A restaurant robot watches the floor ahead with a depth camera inside its mast. The bracket fixes the camera's place and angle.

The datum is midway between two M4 threads, 14 mm apart on a level line, in a steel pad that faces forwards:
- Camera: back face centred 37 mm ahead and 18 mm below, looking 55 degrees down. The body is 60 x 18 mm, with M3 threads 24 mm to each side of its middle, and weighs 30 g.
- The pad's screws go in from the front with the camera already on its bracket.
- The mast's tubes stand 35 mm to each side, up to 30 mm ahead of the pad.
- Cables climb past the pad, no nearer than 14 mm to the middle and up to 19 mm ahead of the pad.
- Four M6 screws are already in the pad, 20 mm to each side and 20 mm above and below. Their heads, 10 mm across and 6 mm high, lie on its front.
- The angle must not shift when the robot rolls over sills.
- Dry, enclosed.
- 2,000 a year.

The camera weighs next to nothing; what counts is a steady angle and a free way to the screws. One folded strip of 2 mm S235 gives both, cut by laser and bent once.

A short arm straight from the pad to the camera would leave little room for a screwdriver. So the strip first runs down the pad's face, turns about 40 mm below the screws, and comes forward and up to the camera's back. The bar there ends some 6 mm below the screw heads, and the screwdriver goes straight in over it.

The strip is 26 mm wide, which keeps it between the cables, and 2 mm clear of the M6 heads on each side. Where it meets the camera it widens to a 60 x 22 mm bar, to reach the threads 24 mm out, and still passes between the tubes. It begins almost 27 mm ahead of the pad, so the cables pass behind it with over 7 mm to spare. The holes are 4.5 mm at the pad and 3.4 mm at the camera. It is zinc plated.

The part in CadQuery (millimetres):

```python
"""Floor camera bracket. Its origin is the datum on the pad's face and y points ahead, but it is drawn upside down: z points down."""

import math
import cadquery as cq

SIDES = (-1, 1)
CLEAR = {3: 3.4, 4: 4.5, 5: 5.5, 6: 6.6, 10: 10.5}  # clearance holes for metric screws
THIN = 2
FLOOR_EYE_TILT = 55
FLOOR_EYE_AT = (37, 18)
EYE_SCREW_X = 7
EYE_HOLE_X = 24


def eye_place(tilt, at):
    """The middle of a depth camera's back, from its bracket's foot."""
    a = math.radians(tilt)
    return cq.Plane(origin=(0, *at), xDir=(1, 0, 0), normal=(0, -math.cos(a), -math.sin(a)))


def eye_bracket(eye, tilt):
    """A strip from its foot on the pad, bent once, with a cross bar that the camera lies on."""
    slope = math.tan(math.radians(tilt))
    outer_end = eye.toWorldCoords((0, -11, 0))
    inner_end = eye.toWorldCoords((0, -11, THIN))
    outer_z = outer_end.z + outer_end.y / slope
    inner_z = inner_end.z + (inner_end.y - THIN) / slope

    strip = (
        cq.Workplane("YZ")
        .polyline([
            (0, -9),
            (0, outer_z),
            (outer_end.y, outer_end.z),
            (inner_end.y, inner_end.z),
            (THIN, inner_z),
            (THIN, -9),
        ])
        .close()
        .extrude(13, both=True)
        .edges(cq.selectors.NearestToPointSelector((0, 0, outer_z)))
        .fillet(2 * THIN)
        .edges(cq.selectors.NearestToPointSelector((0, THIN, inner_z)))
        .fillet(THIN)
    )

    bar_section = (
        cq.Sketch()
        .rect(2 * EYE_HOLE_X + 12, 22)
        .vertices()
        .fillet(3)
        .reset()
        .push([(s * EYE_HOLE_X, 0) for s in SIDES])
        .circle(CLEAR[3] / 2, mode="s")
        .reset()
    )
    bar = cq.Workplane(eye).placeSketch(bar_section).extrude(THIN)

    screws = (
        cq.Workplane("XZ")
        .pushPoints([(s * EYE_SCREW_X, 0) for s in SIDES])
        .circle(CLEAR[4] / 2)
        .extrude(-THIN)
    )
    return strip.union(bar).cut(screws)


eye = eye_place(FLOOR_EYE_TILT, FLOOR_EYE_AT)

result = eye_bracket(eye, FLOOR_EYE_TILT)
```
